At each end of a robot's table axis, a block must hold the drip cover and stop the carriage if it overruns. One design serves both ends: 1000 a year.

Datum: the base's end face (y inward), its deck (z up) and the middle (x). The axis bed lies under the deck's sheet, with M4 threads at x ±46, y 8.5; the same screws clamp the two halves of the deck.

The cover is a channel turned upside down, 123 mm wide, with 2.5 mm walls. Its top is at z 29 and its skirts end at z 10. It stops 3.3 mm from the base's end face, and countersunk M3 screws come down through it at x ±30, y 8.5.

An elastomer damper, 12 mm across and 11 mm long, sits on the middle at z 15.5 with an M3 screw. At the rear a 20 mm spacer goes behind it. The carriage hits it with 2.1 J over a 5 mm stroke, and at the front comes as near as y 17. Adhesive may drip here.

The blow decides how it is held. 2.1 J over 5 mm is a mean force of 420 N, 15.5 mm above the deck. It tips the block about its outer edge, 8.5 mm from the screws: 420 x 15.5 / 8.5 = 770 N, or 380 N for each M4. Two long screws straight down into the bed carry that easily.

The block is milled from 6061, tumbled and anodised. It is 14 mm thick, which leaves 3 mm to the carriage at full stroke. A pocket 16 mm wide and 3 mm deep seats the damper or the spacer, so 8 mm of the front damper stands out.

The upper part is 117.4 mm wide, which leaves 0.3 mm a side inside the cover. The ledges under the skirts are at z 8, which gives 0.3 mm at the 2.1 mm fillets too. With ledges at z 9 the fillets would overlap the inner edges of the skirts by 0.01 mm and could hold the cover off its seat. The upper part supports the cover's roof at z 26.5, where the M3 threads are. A 3 mm lip of the cover's full outline closes the channel's end. The bed screws' heads are sunk 5 mm, under the cover.

CAD program (CadQuery, mm):

```python
"""X end piece."""

import cadquery as cq

BASE_Z = 20  # the feet's height
BASE_H = 104
FRAME_H = 81.5
BLOCK_TOP = 16
CARRIAGE_T = 8
KEEL_Z = 12
BACK = -20
BUFFER_D = 12
BUFFER_SINK = 3
X_COVER_W, X_COVER_H, X_COVER_T, X_SKIRT = 123, 29, 2.5, 19
END_T, END_LIP = 14, 3
DECK = BASE_Z + BASE_H
X_SEAT = BASE_Z + FRAME_H - BACK
PITCH = {3: 0.5, 4: 0.7, 5: 0.8, 6: 1}
CLEARANCE = {3: 3.4, 4: 4.5, 5: 5.5, 6: 6.6}
COUNTERBORE = {3: 6.5, 4: 8, 5: 10, 6: 11}


def pilot(m, depth):
    """Diameter and depth of the drilled hole under a blind thread."""
    return m - PITCH[m], depth + 2.5 * PITCH[m]


def pair(span, middle=0):
    return middle - span / 2, middle + span / 2


END_SCREW_SPAN, END_SCREW_IN = 92, (END_T + END_LIP) / 2
CARRIAGE_TOP = BLOCK_TOP + CARRIAGE_T
X_COVER_SCREW_SPAN, END_SEAT = 60, X_COVER_H - X_COVER_T
BUFFER_Z = (KEEL_Z + CARRIAGE_TOP) / 2

foot_h = X_COVER_H - X_SKIRT - 2  # low enough for the fillets to clear the cover's skirts
seat_w = X_COVER_W - 2 * X_COVER_T - 0.6
upright = (True, False, False)

end = (
    cq.Workplane("XY")
    .box(X_COVER_W, END_T, foot_h, centered=upright)
    .union(cq.Workplane("XY").box(seat_w, END_T, END_SEAT, centered=upright))
    .edges("|Y")
    .edges(cq.selectors.BoxSelector((-seat_w / 2 - 1, 0, foot_h - 1), (seat_w / 2 + 1, END_T, foot_h + 1)))
    .fillet(2.1)
    .union(cq.Workplane("XY").box(X_COVER_W, END_LIP, X_COVER_H, centered=upright))
)

# bed and cover screws
bed = [(x, 0) for x in pair(END_SCREW_SPAN)]
cover = [(x, 0) for x in pair(X_COVER_SCREW_SPAN)]
end = (
    end.copyWorkplane(cq.Workplane("XY", origin=(0, END_SCREW_IN, END_SEAT)))
    .pushPoints(bed)
    .cboreHole(CLEARANCE[4], COUNTERBORE[4], 5)
    .pushPoints(cover)
    .hole(*pilot(3, 8))
    .pushPoints(cover)
    .hole(3, 8)
)

# buffer
buffer_d, buffer_depth = pilot(3, BUFFER_SINK + 8)
end = (
    end.copyWorkplane(cq.Workplane("ZX", origin=(0, END_T, X_SEAT + BUFFER_Z - DECK)))
    .pushPoints([(0, 0)])
    .cboreHole(buffer_d, BUFFER_D + 4, BUFFER_SINK, buffer_depth)
    .pushPoints([(0, 0)])
    .hole(3, BUFFER_SINK + 8)
)

result = end
```
